Case for four gears in a row, linking a motor to a line below it. Datum: front face and lowest gear axis; depth runs rearward.

- Gears: 28.8 mm apart, 30.4 mm over tips, 39 to 49 mm deep. Front bearings 22 x 7 mm from 31 mm, up to 240 N each.
- Lower front: 22 mm spigot, 2 mm long; behind it in the same bore, to 24 mm deep, a glued-in guard whose 12.6 mm tube keeps the looms off the coupling; three M4 at radius 14.6, at 90, 210, 330°.
- Upper front: 24 mm spigot, with a 14.5 mm tube 23 mm deep; four M3 at radius 15.2, on the diagonals; 2.5 mm pin 16 mm sideways.
- Rear: round-ended lid, 34.2 mm wide, 10.5 thick; M4 at (12.5, 14.4), (±12.5, 43.2), (-12.5, 72); 3 mm pins at (-14, 14.4), (14, 72).
- Top: cap, 22.5 mm above the motor's axis; two M4 at ±6.3, 41 deep.
- Two looms with flat plugs, 9 x 2.8 mm at most, run from top to lower spigot. An M8 x 6 set screw shuts their port in the front.
- Width 42 mm; 400 yearly.

What matters most is that four bearing seats stand exactly 28.8 mm apart. I mill the case from a block of 6061 and bore all four seats in the first set-up. Aluminium keeps this bulky part light, and anodising protects it.

The gear room follows the gears with 0.6 mm to spare, and a body 39 mm wide leaves 3.7 mm of wall. Toward the motor the sides swell to 42 mm. The lid sinks into the rear, so its rim adds no length.

For the looms I drill a 10 mm shaft straight down from the top, 16.5 mm behind the front face. It crosses the upper coupling's room, where the looms pass round the 14.5 mm tube, and ends in the lower spigot's bore. A port in the front, 31.5 mm up, opens into it.

The holes for the cap's screws break into the gear room after about 8 mm, so those screws must end inside their thread.

The part in CadQuery (millimetres):

```python
"""Transfer case."""

from math import cos, radians, sin, sqrt
import cadquery as cq

TIGHT = 0.02
LEAD = 0.5  # lead-in of seats and spigots
PITCH = {2.5: 0.45, 3: 0.5, 4: 0.7, 6: 1, 8: 1.25}
CASE_L = 60
B608 = (8, 22, 7)
NECK_D = 22
NECK_REAR_SCREWS = [(14.6 * cos(radians(a)), 14.6 * sin(radians(a))) for a in (90, 210, 330)]
LOOM_R = 7.3
TRANSFER = dict(module=0.8, teeth=36, pressure_angle=20, shift=0, backlash=0.06)
GEAR_STEP = TRANSFER["module"] * TRANSFER["teeth"]
GEAR_AT = 39
GEAR_CENTRES = [(0, k * GEAR_STEP) for k in range(4)]
OFFSET = 3 * GEAR_STEP
MOTOR_D, CASE_W, CASE_BOTTOM, CASE_CHAMFER, CASE_BLEND = 42, 39, 18.5, 8.2, 8.5
CROWN_W, CROWN_SIDE, CROWN_H, CROWN_R = 38, 13, 22.5, 6.5  # the case's top, under the cap
GEAR_ROOM_D, LID_W, LID_T, MOTOR_PILOT_D, COUPLING_ROOM_L = 31.6, 34.4, 10.5, 24, 24
LID_SCREWS = [(side * 12.5, (k + 0.5) * GEAR_STEP) for side, k in ((1, 0), (-1, 1), (1, 1), (-1, 2))]
LID_DOWELS = [(side * 14, (k + 0.5) * GEAR_STEP) for side, k in ((-1, 0), (1, 2))]
PORT_D, PORT_AT, PORT_DEPTH, SHAFT_D, SHAFT_AT = 13, 31.5, 5, 10, 16.5
CAP_SCREWS = [(-6.3, 41), (6.3, 41)]
MOTOR_SCREWS = [(15.2 * cos(radians(a)), 15.2 * sin(radians(a))) for a in (45, 135, 225, 315)]
MOTOR_DOWEL, MOTOR_DOWEL_D, MOTOR_DOWEL_DEPTH = (16, 0), 2.5, 5


def holes(body, points, d, start, end):
    """Round holes along z."""
    return body.cut(cq.Workplane("XY", origin=(0, 0, start)).pushPoints(points).circle(d / 2).extrude(end - start))


def drilled(d, depth):
    """A blind hole with its drill point, going down from z = 0."""
    return (
        cq.Workplane("XZ")
        .polyline([(0, 0), (d / 2, 0), (d / 2, -depth), (0, -depth - 0.18 * d)])
        .close()
        .revolve(360, (0, 0), (0, 1))
    )


def reamed(d, depth):
    """A blind reamed hole, going down from z = 0, with the drill's run-on under it."""
    return cq.Workplane("XY").circle(d / 2).extrude(-depth).union(drilled(d - 0.2, depth + 0.6))


def tapped(size, depth):
    """A blind tapped hole, going down from z = 0: the thread, and three pitches of core hole under it."""
    core = drilled(size - PITCH[size], depth + 3 * PITCH[size])
    return cq.Workplane("XY").circle(size / 2).extrude(-depth).union(core)


def sink(body, hole, points, z, way):
    """Cuts that hole at each point of the face at z, which looks along way."""
    if way < 0:
        hole = hole.rotate((0, 0, 0), (1, 0, 0), 180)
    for x, y in points:
        body = body.cut(hole.translate((x, y, z)))
    return body


JOURNAL = 1 + B608[2]


def case_body():
    """Flat sides that swell to the motor's round at its axis, with the crown above it."""
    blend_x = CASE_W / 2 + CASE_BLEND
    blend_drop = sqrt((MOTOR_D / 2 + CASE_BLEND) ** 2 - blend_x**2)
    share = MOTOR_D / (MOTOR_D + 2 * CASE_BLEND)
    return (
        cq.Workplane("XY")
        .moveTo(0, -CASE_BOTTOM)
        .lineTo(CASE_W / 2 - CASE_CHAMFER, -CASE_BOTTOM)
        .lineTo(CASE_W / 2, CASE_CHAMFER - CASE_BOTTOM)
        .lineTo(CASE_W / 2, OFFSET - blend_drop)
        .tangentArcPoint((blend_x * share, OFFSET - blend_drop * share), relative=False)
        .tangentArcPoint((MOTOR_D / 2, OFFSET), relative=False)
        .lineTo(0, OFFSET)
        .mirrorY()
        .extrude(CASE_L)
        .union(crown())
    )


def crown():
    """The case's top, which the cap straddles: upright sides, then 45 degrees up to the top."""
    ridge = CROWN_W / 2 - (CROWN_H - CROWN_SIDE)
    return (
        cq.Workplane("XY", origin=(0, OFFSET, 0))
        .polyline([
            (-CROWN_W / 2, 0), (CROWN_W / 2, 0), (CROWN_W / 2, CROWN_SIDE),
            (ridge, CROWN_H), (-ridge, CROWN_H), (-CROWN_W / 2, CROWN_SIDE),
        ])
        .close()
        .extrude(CASE_L)
        .edges("|Z and (not <Y)")
        .fillet(CROWN_R)
    )


def gear_room():
    disc = cq.Workplane("XY", origin=(0, 0, GEAR_FLOOR)).circle(GEAR_ROOM_D / 2).extrude(CASE_L)
    room = disc
    for x, y in GEAR_CENTRES[1:]:
        room = room.union(disc.translate((x, y, 0)))
    return room.edges("|Z").filter(lambda e: abs(e.Center().x) < GEAR_ROOM_D / 3).fillet(2)


LID_AT, GEAR_FLOOR, SEAT_FLOOR, SHOULDER_D = CASE_L - LID_T, GEAR_AT - 0.5, GEAR_AT - JOURNAL, 18
LID_DOWEL_D = 3
LID_DOWEL_DEPTH = 5.5
CAP_HOLE_DEPTH = 10
LID_THREAD_L, CASE_THREAD_L, MOTOR_SCREW_THREAD_L = 9, 8, 7

case = case_body()
case = case.cut(
    cq.Workplane("XY", origin=(0, OFFSET / 2, LID_AT)).slot2D(OFFSET + LID_W, LID_W, 90).extrude(LID_T)
)
case = case.cut(gear_room())
case = holes(case, GEAR_CENTRES, B608[1], SEAT_FLOOR, GEAR_FLOOR)
case = holes(case, GEAR_CENTRES[1:3], SHOULDER_D, SEAT_FLOOR - 1, SEAT_FLOOR)
case = holes(case, GEAR_CENTRES[::3], SHOULDER_D, 0, SEAT_FLOOR)
case = holes(case, GEAR_CENTRES[:1], NECK_D, 0, COUPLING_ROOM_L)
case = holes(case, GEAR_CENTRES[3:], MOTOR_PILOT_D, 0, COUPLING_ROOM_L)
case = (
    case.edges("%CIRCLE")
    .filter(
        lambda e: round(e.radius() * 2, 2) in (B608[1], NECK_D, MOTOR_PILOT_D)
        and round(e.Center().z, 3) in (0, GEAR_FLOOR)
    )
    .chamfer(LEAD)
)
case = sink(case, tapped(4, LID_THREAD_L), LID_SCREWS, LID_AT, 1)
case = sink(case, reamed(LID_DOWEL_D - TIGHT, LID_DOWEL_DEPTH), LID_DOWELS, LID_AT, 1)
case = sink(case, tapped(4, CASE_THREAD_L), NECK_REAR_SCREWS, 0, -1)
case = sink(case, tapped(3, MOTOR_SCREW_THREAD_L), [(x, y + OFFSET) for x, y in MOTOR_SCREWS], 0, -1)
case = sink(case, reamed(MOTOR_DOWEL_D - TIGHT, MOTOR_DOWEL_DEPTH), [(MOTOR_DOWEL[0], OFFSET)], 0, -1)
case = holes(case, [(0, PORT_AT)], PORT_D, 0, PORT_DEPTH)
case = holes(case, [(0, PORT_AT)], 8, 0, SHAFT_AT)
# the sensor looms' way down the case
case = case.cut(cq.Workplane("XZ", origin=(0, LOOM_R, SHAFT_AT)).circle(SHAFT_D / 2).extrude(-2 * OFFSET))
case = case.cut(
    cq.Workplane("XZ", origin=(0, OFFSET + CROWN_H, 0)).pushPoints(CAP_SCREWS).circle(2).extrude(CAP_HOLE_DEPTH)
)

result = case
```
